A narrow 9-litre petrol tank stands inside a mower's hull, above one of its travel motors. Design the part that closes its back and its underside, between two side walls 77.3 mm apart that will be cut to suit. Positions are from the motor's shaft. The motor's flange is a square that reaches 66 mm ahead, behind, up and down. A rib of the hull lies from 136 to 149 mm ahead, with its top 48 mm below the shaft, and the hull's floor is 80 mm below. Behind, the hull ends at 171 mm, but a bar across its top comes forward to 141 mm, and the tank is let down past it. The tank's top plate has its underside 243 mm above, and its front wall ends 366 mm ahead. The fuel outlet is in a side wall, 193 mm ahead and 55 mm below, and must drain nearly everything on level ground. The engine shakes it all day. 200 a year.

To hold 9 litres in so narrow a space, the tank has to use the room around the motor and the rib. The underside therefore goes down in steps. It passes 7 mm over the motor's flange, drops 10 mm ahead of it, runs 9 mm above the rib and drops again to a sump 5 mm off the floor. The outlet lies in that sump, so level fuel runs to it. The back wall stands 138 mm behind the shaft, which leaves it 3 mm from the bar as the tank goes in.

I fold the back wall and all the steps from one strip, with five bends. Separate plates would need a weld at each corner, and each weld is a place to leak or crack under the engine's shaking.

The sheet is S235, 1.9 mm thick. A full tank presses with only 2.3 kPa, so the thickness is there for welding and handling. The inside bend radius is 2 mm. The strip is as wide as the gap between the side walls, which are welded along its edges.

The model, in build123d:

```python
"""Fuel tank bottom.

x to the right from the mower's middle, y forward, z up from the ground. The motor's shaft is at y = 52, z = 235.
"""

import math
from build123d import *

T2 = 1.9
T3 = 3.04
T5 = 4.76
FOLD_R = {T2: 2, T3: 4, T5: 6}
HULL_X = 320
HULL_IN = HULL_X - T5
SPIGOT = 4
FUEL_XS, FUEL_YS, FUEL_ZS = (232, HULL_IN - SPIGOT + T2), (-86, 128, 418), (160, 308, 480)  # 9 litres
FUEL_SUMP = 210
FUEL_LEDGE = 196


def side(x):
    """The plane at x, with y and z as its axes; it extrudes to the right."""
    return Plane.YZ.offset(x)


def outline(*corners):
    """A polygon; a corner with a third number is rounded to that radius."""
    with BuildSketch() as sketch:
        Polygon(*[c[:2] for c in corners], align=None)
        for x, y, r in (c for c in corners if len(c) == 3):
            fillet(sketch.vertices().sort_by_distance((x, y, 0))[0], r)
    return sketch.sketch


def folded(points, t, r=None):
    """The section of a folded sheet. The points run along one face, and the metal lies to their left."""
    r = r or FOLD_R[t]
    ways = [math.atan2(b[1] - a[1], b[0] - a[0]) for a, b in zip(points, points[1:])]
    near, far = [], []
    for (x, y), before, after in zip(points, ways[:1] + ways, ways + ways[-1:]):
        turn = math.remainder(after - before, math.tau)
        mitre, reach = before + turn / 2, t / math.cos(turn / 2)
        radii = [(r + t,), (r,)][::1 if turn > 0 else -1] if turn else [(), ()]
        near.append((x, y, *radii[0]))
        far.append((x - reach * math.sin(mitre), y + reach * math.cos(mitre), *radii[1]))
    return outline(*near, *reversed(far))


FUEL_MID, FUEL_W = sum(FUEL_XS) / 2, FUEL_XS[1] - FUEL_XS[0] - 2 * T2

(rear, step, front), (low, mid, top) = FUEL_YS, FUEL_ZS
with BuildPart() as band:
    extrude(side(FUEL_MID) * folded([(rear, top - T2), (rear, mid), (step, mid), (step, FUEL_LEDGE), (FUEL_SUMP, FUEL_LEDGE), (FUEL_SUMP, low), (front, low)], T2), FUEL_W / 2, both=True)

result = band.part
```
